Rain drips from the rim of a slowly turning disc onto a small fixed aluminium roof behind a robot's post. It must not creep inward over the roof's edge to the gears. Design the barrier.

Radii are from the disc's axis, and heights from the roof's top:
- The roof's inner edge is an arc of 142.5 mm radius, between two housing flanks 120 mm apart.
- The disc's underside is 20 mm up. It has a ring groove from 140.5 to 146.5 mm radius, 5 mm deep.
- Roof and barrier go in together from behind, 5 mm low, and are then lifted into place.
- The barrier must never touch the disc.
- Yearly need: 150.

A plain wall would have to stop below the disc and leave a straight path for splashes. This one rises into the groove, so water would have to climb over it.

It is a strip of 1.5 mm 5052 sheet, rolled to a middle radius of 143.5 mm. That puts it on the roof's inner edge and in the middle of the groove, with 2.25 mm free on each side.

At 24 mm high it enters the groove by 4 mm and stays 1 mm below its bottom. Lowered by 5 mm for fitting, its top passes 1 mm under the disc.

The arc spans 45°, with a 5 mm straight tail at each end, and so reaches almost to both flanks. That leaves a slit at each end, 0.2 mm wide at its narrowest, and a weld along the foot alone would let water creep through it to the gears. So the weld runs unbroken along the strip's foot and on up both slits to the flanks' top edges, 9 mm above the roof. The strip is laser-cut, rolled and welded to roof and flanks, then coated and fitted with them as one piece.

CAD program (OpenSCAD, mm):

```openscad
// Roof dam. Stands on the roof's inner edge and rises into the turntable's groove, so that rain finds no way to the gears.

$fn = 360;

SHEET_T = 1.5;
ROOF_Z = 20;
DAM_R = 143.5;
DAM_ANGLE = 45;
GROOVE_H = 5;
SEAT_T = 10;
RING_W = 22;
GEAR_FLANGE = 9;
GEAR_TOP = SEAT_T + RING_W + GEAR_FLANGE;
SPOT_FACE = 1;
TABLE_Z = GEAR_TOP - SPOT_FACE;

// One face of the sheet: an arc from +x on, with a straight tail at each end.
function sheet_face(r, angle, tail) =
    let (steps = ceil($fn * angle / 360))
    concat(
        [[r, -tail]],
        [for (i = [0:steps]) r * [cos(angle * i / steps), sin(angle * i / steps)]],
        [r * [cos(angle), sin(angle)] + tail * [-sin(angle), cos(angle)]]
    );

// The section of a rolled sheet, from +x on, with a straight tail at each end.
module rolled_strip(r, angle, tail) {
    outer = sheet_face(r + SHEET_T / 2, angle, tail);
    inner = sheet_face(r - SHEET_T / 2, angle, tail);
    polygon(concat(outer, [for (i = [len(inner) - 1:-1:0]) inner[i]]));
}

linear_extrude(TABLE_Z + GROOVE_H - 1 - ROOF_Z)
    rolled_strip(DAM_R, DAM_ANGLE, 5);  // the weld along its foot also closes the slits between its ends and the flanks
```
